A sewer crawler's 0.7 kg camera head hangs between two arms, and this is the right one, 30 a year, set by hand and sometimes driven into an obstacle with 60 N. From the tilt axis as mounted, the lift axis lies 83 mm back and 14 up; the arm lifts from -10 to +54 degrees and the head tilts from -58 to +25 against it, while a wheel housing starting 38 mm back reaches to 4 mm below the tilt axis. The head's 8 mm pin, 10.9 mm long with a 16 mm washer on its end, must be gripped or freed by one screw; the hull's pivot takes a 12 mm bush and a 20 mm spring stack with a 21.5 mm head, and stop pins stand 2.5 mm into the arm's inner side, a 4 mm one 7.5 mm behind the tilt axis and a 5 mm one 10 mm ahead of the lift axis.

A straight arm fails: at -10° its underside would cut about 7 mm into the wheel housing's space. So the front leg rises at 31° from the tilt axis and then bends down to the pivot, which leaves room over the housing.

It is milled from aluminium 6061-T6, 12 mm thick, and anodised. The leg is 18 mm deep. At full lift 60 N acts on a 59 mm lever, and 3,540 N mm / 648 mm³ is 5.5 MPa. The joints set the thickness, not the load.

At the tip a 1 mm slit runs into the 8 mm eye. An M5 screw with a sunk head crosses it, threads into the lower jaw and closes the eye on the pin.

At the pivot a 22.5 mm recess, 6.5 deep, takes the springs and leaves 5.5 mm for the bush. Arc grooves 2.8 mm deep in the inner face clear the stop pins by 0.3 mm, and their ends set both ranges. Under the recess 2.7 mm of metal remains.

The model, in OpenSCAD:

```openscad
/* Right arm. The origin is on the tilt axis, in the arm's inner face. x runs back along the front leg, which as mounted rises at 31 degrees; y is square to the leg, on its upper side, and the arm's outer face is at z = -12. */

$fn = 96;
eps = 0.01;

CLEAR = 5.5;  // M5
COUNTERBORE = [9, 5.2];  // diameter, depth
LEAD_IN = 0.3;
LENS_Z = 93;
TILT_Y = 17;
LIFT_Y = 100;
LIFT_Z = 107;
ARM_T = 12;
ARM_SLOPE = 31;
ARM_HALF = 9;
ARM_TIP = -18.5;
ARM_KNEE = 54;
ARM_END_R = 14;
ARM_CROTCH = [41.5, -11];
ARM_FILLET = 3.5;
ARM_PIVOT = turned([LIFT_Y - TILT_Y, LIFT_Z - LENS_Z], -ARM_SLOPE);
SLIT = 1;
CLAMP_X = -11.5;
CLAMP_THROUGH = 18.5;
CLAMP_D = 5;
TILT_PIN_D = 8;
TILT_RECESS = [16.5, 1.5];  // diameter, depth
BUSH_D = 12;
LIFT_RECESS = [22.5, 6.5];
TILT_STOP_D = 4;  // ISO 8734 pins
LIFT_STOP_D = 5;
TILT_STOP_R = 7.5;
LIFT_STOP_R = 10;
STOP_PLAY = 0.4;
STOP_GROOVE = 2.8;
TILT_RANGE = [-58, 25];
LIFT_RANGE = [-10, 54];

function turned(v, a) = [v.x * cos(a) - v.y * sin(a), v.x * sin(a) + v.y * cos(a)];
function polar(r, a) = [r * cos(a), r * sin(a)];

// Points of an arc, without its last one.
function arc(centre, r, first, last) =
    let (n = ceil($fn * abs(last - first) / 360))
    [for (i = [0 : n - 1]) centre + polar(r, first + (last - first) * i / n)];

// Angle, around the pivot, at which a line from the point touches the arm's round end.
function tangent(point, way) =
    let (reach = point - ARM_PIVOT)
    atan2(reach.y, reach.x) + way * acos(ARM_END_R / norm(reach));

// Angle that a stop pin's play takes up at each end of its groove.
function play(r) = STOP_PLAY / 2 / r * 180 / PI;

// A round hole down from the origin.
module bored(d, depth) {
    translate([0, 0, -depth])
        cylinder(d = d, h = depth + eps);
}

// A through hole up from the inner face, with a lead-in.
module eye(d) {
    translate([0, 0, -eps]) {
        cylinder(d = d, h = ARM_T + 2 * eps);
        cylinder(r1 = d / 2 + LEAD_IN + eps, r2 = d / 2, h = LEAD_IN + eps);
    }
}

module arm_outline() {
    knee = [ARM_KNEE, ARM_HALF];
    top = tangent(knee, -1) + 360;
    under = tangent(ARM_CROTCH, 1);
    offset(r = -ARM_FILLET) offset(delta = ARM_FILLET)
        polygon(concat(
            arc(ARM_PIVOT, ARM_END_R, under, top),
            [
                ARM_PIVOT + polar(ARM_END_R, top),
                knee,
                [ARM_TIP, ARM_HALF],
                [ARM_TIP, -ARM_HALF],
                ARM_CROTCH
            ]
        ));
}

module slot_arc(centre, r, first, last, width) {
    w = width / 2;
    polygon(concat(
        arc(centre, r + w, first, last),
        arc(centre + polar(r, last), w, last, last + 180),
        arc(centre, r - w, last, first),
        arc(centre + polar(r, first), w, first + 180, first + 360)
    ));
}

// A pin meets the groove's end after its play.
module stop_grooves() {
    slot_arc([0, 0], TILT_STOP_R,
        -ARM_SLOPE - TILT_RANGE[1] + play(TILT_STOP_R),
        -ARM_SLOPE - TILT_RANGE[0] - play(TILT_STOP_R),
        TILT_STOP_D + STOP_PLAY);
    slot_arc(ARM_PIVOT, LIFT_STOP_R,
        180 - ARM_SLOPE + LIFT_RANGE[0] + play(LIFT_STOP_R),
        180 - ARM_SLOPE + LIFT_RANGE[1] - play(LIFT_STOP_R),
        LIFT_STOP_D + STOP_PLAY);
}

module left_arm() {
    difference() {
        linear_extrude(ARM_T) arm_outline();

        // tilt axis
        eye(TILT_PIN_D);
        translate([0, 0, ARM_T]) bored(TILT_RECESS[0], TILT_RECESS[1]);

        // lift pivot
        translate(concat(ARM_PIVOT, 0)) {
            eye(BUSH_D);
            translate([0, 0, ARM_T]) bored(LIFT_RECESS[0], LIFT_RECESS[1]);
        }

        translate([0, 0, -eps])
            linear_extrude(STOP_GROOVE + eps) stop_grooves();

        // clamp screw
        translate([CLAMP_X, ARM_HALF, ARM_T / 2]) rotate([-90, 0, 0]) {
            bored(CLAMP_D, CLAMP_THROUGH);
            bored(CLEAR, ARM_HALF);
            bored(COUNTERBORE[0], COUNTERBORE[1]);
        }

        // slit
        translate([ARM_TIP - eps, -SLIT / 2, -eps])
            cube([-ARM_TIP + eps, SLIT, ARM_T + 2 * eps]);
    }
}

mirror([0, 0, 1]) left_arm();
```
